One module carries cell, motor and switch in a climbing toy and closes its belly. Datum: belly centre; x across, y to the tail, z up.

- Belly opening 51.3 x 21.7 mm; the two body halves close round the module and hold it. Its ends are grooved and its sides recessed for tabs, and each half has a notch in its flank, up to z 5.2.
- One LR03 cell, at most 10.5 x 44.5 mm, changed from below, with a sprung contact. A 1 mm lid closes the bay; it hooks in at y ±19.2 and takes one 1.7 mm screw at (11.3, 0).
- Motor 7 x 20 mm, axis at x -6, z 10.7, front face at y 5.15, pushed in from the tail without screws. Its pinion meshes only 0.95 mm deep with a gear on the body, so location matters. That gear has a radius of 6 mm from x -9.8 to -7.65, and its hub, which needs a stop, ends at x -2.6. Its 1.5 mm rod, a 10 mm pin to ISO 2338, ends free at (-2, -2.9), z 10.7, and needs support.
- A lead passes under the motor.
- Slide switch 8.5 x 3.7 mm, at (-7.8, -12.5), worked from below.
- A gear wheel of 6.4 mm radius turns about y -4.5, z 18.6, between x -1.35 and 0.65.
- Follower cranks, 16 mm across, turn beside both flanks about y ±17.5, z 9.4, with their inner faces at x ±10.9; the module backs them.
- Ornamental legs with 4.1 mm posts stand at (±18.1, 0).
- 60,000 a year; one mould slide allowed.

The cell takes one side of the box and motor and switch the other. It is one ABS moulding, 51 x 21.3 mm without tabs and lugs, with the bay open downward so that the core can form it.

The bay is 10.8 mm wide and 49 mm long, which leaves room for contacts and spring. Its roof is 12.8 mm high, but the gear wheel dips to 12.2 mm, so the roof's inner corner slants away, with a shallow flat under the wheel.

The motor lies in a bore of 6.92 mm with a 2 mm slit along the top. The slit lets the cradle spring and grip, so no screw is needed, and a stop sets the front face. This bore and the lead's groove run lengthwise; the one slide, from the tail, forms both.

Since the box places the pinion, tabs at ends and sides and a cheek on each flank locate it in the body. A fork takes the free end of the gear's rod. Its slot ends 0.4 mm behind the rod, at x -1.6, for such a pin may be 0.25 mm too long, and with a gap of only 0.1 mm it would hold the box 0.15 mm off. The slot leaves 1.3 mm of wall to the bay. The fork holds only 0.5 mm of the rod, so a short pin is pressed in just until its free end stands at x -2. Hooks hold the switch against the finger's push. A lug with a through hole on each side takes a leg's post.

The part in CadQuery (millimetres):

```python
"""Battery box. x and y as in the product, z up from the belly; the bay opens downward."""

import math
import cadquery as cq

DRAFT = 1.0  # outside walls, degrees
CORE_DRAFT = 0.6  # bores, ribs and pegs, degrees
LEAST_DRAFT = 0.5  # walls that must stay square, degrees
SHUT_OFF = 3  # where one half of a mould shuts on the other, degrees
WALL = 1.1
RIB = 1.0
COVE = WALL / 2  # radius of inside corners between walls
LEAD = 0.3  # lead-in chamfers
FLOAT = 0.1  # end play, and a side in keyed joints
GRIP = 0.04  # a side, in the motor's slit cradle
LID_SHANK = (1.2, 2)
PILOT_D = 1.35
CLEAR_D = 1.9
ROD_D = 1.5
LONG_ROD_L = 24
SHORT_ROD_L = 10
MODULE = 0.5
PINION_Z = 8
WHEEL_Z = 24
OUTPUT_Z = 30
CRANK_Z = 30
IDLER_Z = 17
PINION_TIP = 2.6
STAGE = MODULE * (PINION_Z + WHEEL_Z) / 2
IDLER_REACH = MODULE * (CRANK_Z + IDLER_Z) / 2
CRANK_STEP = 4  # a follower stands this much further out than its driven crank
CRANK_SPAN = 2 * IDLER_REACH * math.sin(math.pi * 11.5 / (CRANK_Z + IDLER_Z))  # between the axes of a driven crank and its follower


def stage(angle):
    """From one axis of the gear train down to the next, turned from the vertical by that angle."""
    return cq.Vector(STAGE * math.sin(math.radians(angle)), -STAGE * math.cos(math.radians(angle)))


DRIVE = cq.Vector(MODULE * (OUTPUT_Z + WHEEL_Z) / 2, 25.2)
FOLLOW = DRIVE + cq.Vector(CRANK_STEP, -math.sqrt(CRANK_SPAN**2 - CRANK_STEP**2))
UPPER_ROD = cq.Vector(0, DRIVE.y)
LOWER_ROD = UPPER_ROD + stage(-34)
SHORT_ROD = LOWER_ROD + stage(11)
SIDE = 14
PANEL = 13.3
NOTCH = [(6.6, -0.5), (4.6, 5.2)]
GROOVE = (1.2, 2.3)  # height of the battery box's end tabs
CRANK_IN = 10.9
CROWN_X = -9.8
CROWN_HUB_END = 7.2
MOTOR_D = 7
MOTOR = cq.Vector(-6, SHORT_ROD.x + 8.1, SHORT_ROD.y)  # middle of the front face, over the belly
SLIDE_SWITCH_L = 8.5
SLIDE_SWITCH_W = 3.7
SLIDE_SWITCH_H = 3.5
SWITCH_SIZE = (SLIDE_SWITCH_W, SLIDE_SWITCH_L)
SWITCH = cq.Vector(-7.8, -12.5, 2.2)  # middle of the face that the lever leaves
SWITCH_SLOT_W, SWITCH_HOOK_W, SWITCH_BARB = 2.3, 2.2, 0.4
CELL = cq.Vector(4.2, 0, 6.4)
WIRE_D = 0.8
BOX_L, BOX_W, BOX_H, BOX_RIM = 51, 21.3, 12.8, 4.5
BAY_W, BAY_L, BAY_SHOULDER, BAY_SLOPE = 10.8, 49, 8.4, 0.94
WHEEL_RELIEF = (5, 0.2)  # length and depth of a flat in the bay's shoulder, under the gear wheel
SIDE_TAB_Y, SIDE_TAB, END_TAB = 16.9, (1.5, 7.3), (5.6, 2)
LUG_X, LUG_D, LUG_H, LUG_HOLE_D, LUG_ROOT, LUG_KEY = 18.1, 7, 3.6, 4.2, (14.6, 9.6), (1.4, 1.1)
CHEEK, PAD_L = (3.6, 4.55), 10  # a cheek under each half's notch stops the box rolling, and pads back the follower cranks
LID_T, LID_TAB_Y, LID_TAB_W, LID_TAB_L = 1, 19.2, 5.6, 1.3
LID_WINDOW = (LID_TAB_W + 0.4, WALL + LID_T + 0.5)
LID_SCREW_X, LID_BOSS_D, LID_BOSS_H = 11.3, 3.8, 5
CRADLE_Y, CRADLE_SLIT, WIRE_SLIT = (8, 23), 2, 1.3
WIRE_GROOVE = (1.8, MOTOR_D / 2 + WIRE_D)  # its middle beside the motor's axis, and its floor under it
PLATE_T = 0.3
TAB_W = 2
TAB_SLOT = 0.7


def lean(length, angle=CORE_DRAFT):
    """What a drafted wall moves over that length."""
    return abs(length) * math.tan(math.radians(angle))


def oblong(x0, x1, y0, y1):
    return [(x0, y0), (x1, y0), (x1, y1), (x0, y1)]


def centred(size):
    return oblong(-size[0] / 2, size[0] / 2, -size[1] / 2, size[1] / 2)


def inset(points, by):
    """The outline moved inward, with sharp corners."""
    corners = [cq.Vector(*p) for p in points]
    hand = math.copysign(1, sum(a.cross(b).z for a, b in zip(corners, corners[1:] + corners[:1])))
    moved = []
    for before, here, after in zip(corners[-1:] + corners[:-1], corners, corners[1:] + corners[:1]):
        first, second = (cq.Vector(0, 0, hand).cross((b - a).normalized()) for a, b in ((before, here), (here, after)))
        spot = here + (first + second) * (by / (1 + first.dot(second)))
        moved.append((spot.x, spot.y))
    return moved


def stacked(*rows, plane=cq.Plane.XY()):
    """A faceted solid through (height, outline) rows."""
    wires = [cq.Wire.makePolygon([plane.toWorldCoords((x, y, height)) for x, y in points], close=True) for height, points in rows]
    return cq.Workplane(obj=cq.Solid.makeLoft(wires, True))


def drafted(points, start, end, angle=CORE_DRAFT, plane=cq.Plane.XY()):
    """A prism that narrows from start to end; with a negative angle it widens."""
    return stacked((start, points), (end, inset(points, lean(end - start, angle))), plane=plane)


def turned(profile):
    """A (radius, height) profile turned about z."""
    return cq.Workplane("XZ").polyline(profile).close().revolve(360, (0, 0, 0), (0, 1, 0))


def boss(d, start, end):
    """A round boss of diameter d at start that narrows to its end."""
    return turned([(0, start), (d / 2, start), (d / 2 - lean(end - start), end), (0, end)])


def bore(d, mouth, floor, angle=0.0, lead=LEAD):
    """A hole with a lead-in at its mouth."""
    way = math.copysign(1, floor - mouth)
    return turned([(0, mouth), (d / 2 + lead, mouth), (d / 2, mouth + way * lead), (d / 2 - lean(floor - mouth, angle), floor), (0, floor)])


BAY_X = (CELL.x - BAY_W / 2, CELL.x + BAY_W / 2)
STRIP_X = BAY_X[0] - WALL  # the strip for motor and switch ends at the bay's wall


def over_shoulder(share, depth=0.0):
    """All that lies over the slanted side of the bay's roof: share 0 is its outside, 1 its inside."""
    slant = cq.Plane((STRIP_X + WALL * share, 0, BAY_SHOULDER + 0.4 * RIB * (1 - share)), (0, 1, 0), (1, 0, -BAY_SLOPE))
    return cq.Workplane(slant).workplane(offset=depth).rect(2 * BOX_L, 2 * BOX_L).extrude(-BOX_L)


def bay(share):
    """The cell's tunnel as a solid: share 0 is its outside, 1 its room."""
    wall = RIB * (1 - share)
    x0, x1 = STRIP_X + WALL * share, BOX_W / 2 + (BAY_X[1] - BOX_W / 2) * share
    roof = BOX_H - RIB + wall
    return (
        cq.Workplane()
        .polyline(oblong(x0, x1, -BAY_L / 2 - wall, BAY_L / 2 + wall))
        .close()
        .extrude(roof, taper=LEAST_DRAFT)
        .cut(over_shoulder(share))
        .edges()
        .filter(lambda e: e.Center().z > 1 and (share == 1 or e.Center().x > x0 + 1))
        .fillet(COVE + wall)
    )


def cradle_cores():
    """The motor's bore, which the slit cradle grips, the groove for the white lead in its floor, and the hollow beneath both."""
    rear = cq.Plane((MOTOR.x, 0, MOTOR.z), (-1, 0, 0), (0, 1, 0))
    low, r = WALL - MOTOR.z, MOTOR_D / 2
    wall, (aside, floor) = MOTOR.x - STRIP_X, WIRE_GROOVE
    barrel = bore(MOTOR_D - 2 * GRIP, CRADLE_Y[1], CRADLE_Y[0], lead=0.2).val().moved(cq.Location(rear))
    groove = drafted(oblong(-aside - WIRE_SLIT / 2, -aside + WIRE_SLIT / 2, -floor, 0), CRADLE_Y[1], CRADLE_Y[0], LEAST_DRAFT, rear)
    channel = [(wall, low), (r, low), (r, -r), (0, -floor - RIB), (wall, -floor - RIB)]
    front = [(wall if old[0] == wall else x, y) for old, (x, y) in zip(channel, inset(channel, lean(CRADLE_Y[1] - CRADLE_Y[0])))]

    def rounded(edge):
        spot = edge.Center()
        outer, inner = spot.x < MOTOR.x - 1, spot.x > MOTOR.x + 1
        return edge.Length() > MOTOR_D + RIB and (outer or (inner and spot.z > 2 * WALL))  # the fourth stays square for the lid's tab

    way = stacked((CRADLE_Y[1], channel), (CRADLE_Y[0], front), plane=rear).edges().filter(rounded).fillet(COVE)
    return [cq.Workplane(obj=barrel), groove, way]


def tray_corners(box):
    """The inside corners of the tray for switch and wires, between its floor, its rim and the bay."""
    def within(edge):
        spot = edge.Center()
        return RIB - BOX_W / 2 - FLOAT < spot.x < STRIP_X + FLOAT and RIB - BOX_L / 2 - FLOAT < spot.y < CRADLE_Y[0] - FLOAT and WALL - FLOAT < spot.z < BOX_RIM - FLOAT
    return box.edges().filter(within)


x0, half_l = -BOX_W / 2, BOX_L / 2
box = bay(0)
box = box.union(drafted(oblong(x0, STRIP_X + 0.5, -half_l, half_l), 0, WALL, LEAST_DRAFT))
box = box.union(drafted(oblong(x0, x0 + RIB, -half_l, CRADLE_Y[0] + 1), 0, BOX_RIM, LEAST_DRAFT))
box = box.union(drafted(oblong(x0, STRIP_X + 0.5, -half_l, RIB - half_l), 0, BOX_RIM, LEAST_DRAFT))

# motor cradle, slit along its top, and the stop for the motor's face
r = MOTOR.x - x0
box = box.union(drafted(oblong(x0, MOTOR.x + r, *CRADLE_Y), 0, MOTOR.z, LEAST_DRAFT))
box = tray_corners(box).fillet(COVE)
box = box.union(
    cq.Workplane("XZ", origin=(MOTOR.x, CRADLE_Y[0] + 0.1, MOTOR.z)).circle(r - 0.1).extrude(-(CRADLE_Y[1] - CRADLE_Y[0] - 0.2))
)
for core in cradle_cores():
    box = box.cut(core)
box = box.cut(drafted(oblong(MOTOR.x - CRADLE_SLIT / 2, MOTOR.x + CRADLE_SLIT / 2, CRADLE_Y[0] - 1, CRADLE_Y[1] + 1), MOTOR.z, MOTOR.z + r, -DRAFT))
box = box.union(drafted(oblong(x0 + 0.5, MOTOR.x + 1, MOTOR.y - WALL, MOTOR.y), 0, MOTOR.z - PINION_TIP - 0.2, LEAST_DRAFT))

# a fork takes the short rod's free end and stops its gear; its slot has room for a pin 0.25 too long
face, rod_end, half = CROWN_X + CROWN_HUB_END + FLOAT - lean(SHORT_ROD.y), SHORT_ROD_L - LONG_ROD_L / 2 + 4 * FLOAT, ROD_D / 2 + FLOAT
at = (0, SHORT_ROD.x, 0)
box = box.union(drafted(oblong(face, 1, -half - 1.2, half + 1.2), 0, SHORT_ROD.y + half).translate(at))
box = box.cut(drafted(oblong(face - 1, rod_end, -half, half), SHORT_ROD.y - half, BOX_H, -CORE_DRAFT).translate(at))

# the gear wheel runs clear of the bay's shoulder
box = box.cut(
    drafted(oblong(STRIP_X, CELL.x, LOWER_ROD.x - WHEEL_RELIEF[0] / 2, LOWER_ROD.x + WHEEL_RELIEF[0] / 2), SHORT_ROD.y + half, BOX_H, -SHUT_OFF)
    .intersect(over_shoulder(0, WHEEL_RELIEF[1]))
)

# switch pocket, finger recess and lever slot; a hook at each end takes the finger's push
(wide, long), top = SWITCH_SIZE, SWITCH.z + SLIDE_SWITCH_H + FLOAT
end, tip = long / 2 + FLOAT / 2, long / 2 - SWITCH_BARB
hook = [(end + lean(top), 0), (end + WALL + lean(top), 0), (end + RIB, top), (end + 0.4, top + 0.8), (end, top + 0.8), (tip, top + 0.2), (tip, top), (end, top)]
at = (SWITCH.x, SWITCH.y, 0)
box = box.union(drafted(centred((wide + 2 * RIB, long - 0.3)), 0, BOX_RIM + 0.5, LEAST_DRAFT).translate(at))
pocket = [(z, centred((wide + gap, long))) for z, gap in ((SWITCH.z, 0), (BOX_RIM + 0.2, 2 * lean(BOX_RIM)), (BOX_RIM + 0.5, 0.5))]
box = box.cut(stacked(*pocket).translate(at))
for way in (1, -1):
    box = box.union(
        drafted([(way * y, z) for y, z in hook], -wide, wide, 0, cq.Plane.named("YZ"))
        .intersect(drafted(centred((SWITCH_HOOK_W, 2 * long)), 0, 2 * top, SHUT_OFF))
        .translate(at)
    )
box = box.cut(drafted(centred(SWITCH_SIZE), 0, SWITCH.z - WALL, 10).translate(at))
box = box.cut(cq.Workplane(origin=at).rect(SWITCH_SLOT_W, 2 * (end + lean(top))).extrude(WALL))
box = box.cut(cq.Workplane(origin=at).rect(SWITCH_SLOT_W, long).extrude(SWITCH.z))

# tabs into the body halves, and lugs for the middle legs
for way in (1, -1):
    box = box.union(
        cq.Workplane(origin=(STRIP_X + END_TAB[0] / 2 + 0.2, way * (half_l + END_TAB[1] / 2 - 0.25), GROOVE[0]))
        .rect(END_TAB[0] - 0.4, END_TAB[1] + 0.5)
        .extrude(GROOVE[1] - GROOVE[0])
    )
    box = box.union(
        cq.Workplane()
        .pushPoints([(way * (BOX_W + SIDE_TAB[0] - 0.5) / 2, y) for y in (SIDE_TAB_Y, -SIDE_TAB_Y)])
        .rect(SIDE_TAB[0] + 0.5, SIDE_TAB[1])
        .extrude(RIB)
    )
    root, half = LUG_ROOT[0], LUG_ROOT[1] / 2
    arm = [(BOX_W / 2 - 0.5, -half), (root, -half), (LUG_X - 1.5, 1.2 - half * 0.8), (LUG_X - 1.5, half * 0.8 - 1.2), (root, half), (BOX_W / 2 - 0.5, half)]
    box = box.union(drafted([(way * x, y) for x, y in arm], 0, LUG_H))
    at = (way * LUG_X, 0, 0)
    box = box.union(boss(LUG_D, 0, LUG_H).translate(at))
    box = box.cut(bore(LUG_HOLE_D + 2 * lean(LUG_H), LUG_H, 0, CORE_DRAFT).translate(at))
    roots = [(way * x, side * y, LUG_H / 2) for x, y in ((BOX_W / 2, half), arm[3]) for side in (1, -1)]  # the arm's four inside corners
    box = box.newObject([box.edges(cq.selectors.NearestToPointSelector(spot)).val() for spot in roots]).fillet(COVE)
    box = box.cut(
        cq.Workplane(origin=(way * (LUG_X + LUG_D / 2), 0, LUG_H)).rect(LUG_D / 2, LUG_KEY[0] + FLOAT).extrude(-(LUG_KEY[1] + FLOAT))
    )
    for y in (-1, 1):
        box = box.cut(drafted(oblong(way * BOX_W / 2, way * (root - 0.4), y * LID_BOSS_D / 2, y * CHEEK[0]), LUG_H, WALL + LID_T, DRAFT))
        box = box.union(drafted(oblong(way * (BOX_W / 2 - 0.5), way * (CRANK_IN - FLOAT), y * (FOLLOW.x - PAD_L / 2), y * (FOLLOW.x + PAD_L / 2)), 0, BOX_RIM))
    roof = NOTCH[1][1] - FLOAT / 2
    cheek = [(BOX_W / 2 - 0.5, LUG_H), (SIDE, LUG_H), (SIDE, roof - 0.4), (PANEL, roof), (BOX_W / 2 - 0.5, roof)]
    box = box.union(drafted([(way * x, z) for x, z in cheek], -CHEEK[0], -CHEEK[1], 0, cq.Plane.named("XZ")))
at = (LID_SCREW_X, 0, 0)
box = box.union(boss(LID_BOSS_D + 0.2, LID_T, LID_BOSS_H).translate(at))
box = box.cut(bay(1))

# the lid's ear and screw
box = box.cut(cq.Workplane(origin=at).circle(LID_BOSS_D / 2 + 0.5).extrude(LID_T))
box = box.cut(cq.Workplane(origin=(LID_SCREW_X - LID_BOSS_D / 2, 0, 0)).rect(LID_BOSS_D, LID_BOSS_D + 1).extrude(LID_T))
box = box.cut(bore(PILOT_D, LID_SHANK[1] - 0.2, LID_BOSS_H, lead=0.2).translate(at))
box = box.cut(cq.Workplane(origin=at).circle(CLEAR_D / 2).extrude(LID_SHANK[1] - 0.2))
for way in (1, -1):
    # windows for the lid's tabs
    box = box.cut(cq.Workplane(origin=(STRIP_X, way * LID_TAB_Y, 0)).box(RIB + 0.5, *LID_WINDOW, centered=(False, True, False)))
    if way < 0:  # this tab lies on the tray's floor, so the corner's radius stops short of it
        box = box.cut(
            cq.Workplane(origin=(STRIP_X - LID_TAB_L, -LID_TAB_Y, WALL)).box(LID_TAB_L, LID_WINDOW[0], LID_T, centered=(False, True, False))
        )
    face = BAY_L / 2 - PLATE_T - 0.2
    for wall, reach in ((BAY_X[0] - 0.5, BAY_X[0] + 1.2), (BAY_X[1] + 0.5, BAY_X[1] - 1.2)):  # ribs that hold the contact plates
        box = box.union(drafted(oblong(wall, reach, way * (face - 1.2), way * face), BOX_H, LID_T, LEAST_DRAFT).intersect(bay(0.5)))
    # slot for a plate's tab, and slit for its lead
    box = box.cut(cq.Workplane(origin=(CELL.x, way * (BAY_L / 2 - TAB_SLOT / 2), BOX_H)).box(TAB_W + 0.3, TAB_SLOT, 2 * RIB + 1))
    box = box.cut(drafted(oblong(CELL.x - WIRE_SLIT / 2, CELL.x + WIRE_SLIT / 2, way * (BAY_L / 2 - 1), way * (half_l + 1)), 0, BOX_H, -LEAST_DRAFT))

result = box
```
